- The lower run of an energy chain lies and rolls out in this part, inside the bed of a robot track.
- Lengths count from the first supporting rib. Ribs stand at 0, 603, 775, 1,378, 1,550, 2,153 and 2,325, with their tops 40 above the floor. Each has two M5 threads, 72 either side of the centre line.
- The chain is 120 wide and 44 high, with its underside at 42. Its fixed end is held by two M6 screws at 62, 70 either side of the centre line, on ears that reach 80.
- The rolling bend starts no further along than 2,300.
- The ribs leave a gap 184 wide.
- Load: about 3 kg a metre, and 50 N along the chain.
- Dry and closed in, but nobody cleans it.
- 60 a year.

Chain and ribs leave just 2 mm between them, which sets the sheet. I bend a channel from 2 mm galvanised DX51D. A paint film would be worn off by the chain, and zinc needs no finishing step.

It is 176 wide outside and 172 inside, so the chain's ears clear each wall by 6 mm and the tray drops into the 184 gap. The sides stand 30 high. They stiffen the sheet over the gaps of up to 603 between ribs. They don't guide the chain, for they stand 26 clear of it on each side; its two ends, both on the centre line, keep it straight.

At 2,400 long it starts 37.5 before the first rib and ends 37.5 past the last, beyond the furthest point where the chain still lies flat.

The rib screws at 72 sit beside the 120 mm chain. Button heads of 9.5 leave 7 mm to it, so it doesn't run over them as long as it lies straight; a chain that strays meets them before it meets the sides. For the fixed end, two 8.7 holes take M6 clinch nuts, since no spanner reaches under the tray. All holes are drilled after bending.

The model, in CadQuery:

```python
"""Chain tray. x runs across it, y along it and z up.

The origin lies on the underside, in the middle of the length: 1162.5 past the first supporting rib.
FEET, CAR_Y, CHAIN_FIXED and TRAY_RIBS count from the near end of the bed, where the first supporting rib stands at 2678.
"""

import cadquery as cq

CLEAR = {3: 3.6, 4: 4.5, 5: 5.5, 6: 6.6, 8: 9, 10: 11, 12: 13.5, 16: 17.5}
CLINCH_HOLE = 8.7  # M6
BEND_R = {2: 2.5, 3: 3.5, 4: 5}  # inside radius for each sheet thickness
BED_L = 5160
END_T = 12
MID = END_T + BED_L / 2
FOOT_PITCH = 775
FOOT_L = 184
FEET = [MID + k * FOOT_PITCH for k in range(-3, 4)]
RIB_T = 12
RIB_Y = (FOOT_L - RIB_T) / 2
CAR_Y = 753
TRAY_T, TRAY_W, TRAY_H, TRAY_L, TRAY_SCREW_X = 2, 176, 30, 2400, 72
CHAIN_SPAN = 1724.3
CHAIN_EAR = 70
CHAIN_SCREW = 36
CHAIN_MOVING = CAR_Y + 299
CHAIN_FIXED = CHAIN_MOVING + CHAIN_SPAN
TRAY_RIBS = [y + RIB_Y for y in FEET[3:]]
TRAY_Y = sum(TRAY_RIBS) / len(TRAY_RIBS)


def channel(width, height, length, t):
    """A channel of sheet thickness t that lies on z = 0 and runs along y."""
    inside = (
        cq.Workplane("XY", origin=(0, 0, t))
        .box(width - 2 * t, length, height, centered=(True, True, False))
        .edges("|Y and <Z")
        .fillet(BEND_R[t])
    )
    return (
        cq.Workplane("XY")
        .box(width, length, height, centered=(True, True, False))
        .edges("|Y and <Z")
        .fillet(BEND_R[t] + t)
        .cut(inside)
    )


tray = (
    channel(TRAY_W, TRAY_H, TRAY_L, TRAY_T)
    .pushPoints([(x, y - TRAY_Y) for x in (-TRAY_SCREW_X, TRAY_SCREW_X) for y in TRAY_RIBS])
    .circle(CLEAR[6] / 2)
    .cutBlind(TRAY_T)
    .pushPoints([(x, CHAIN_FIXED - CHAIN_SCREW - TRAY_Y) for x in (-CHAIN_EAR, CHAIN_EAR)])
    .circle(CLINCH_HOLE / 2)
    .cutBlind(TRAY_T)
)

result = tray
```
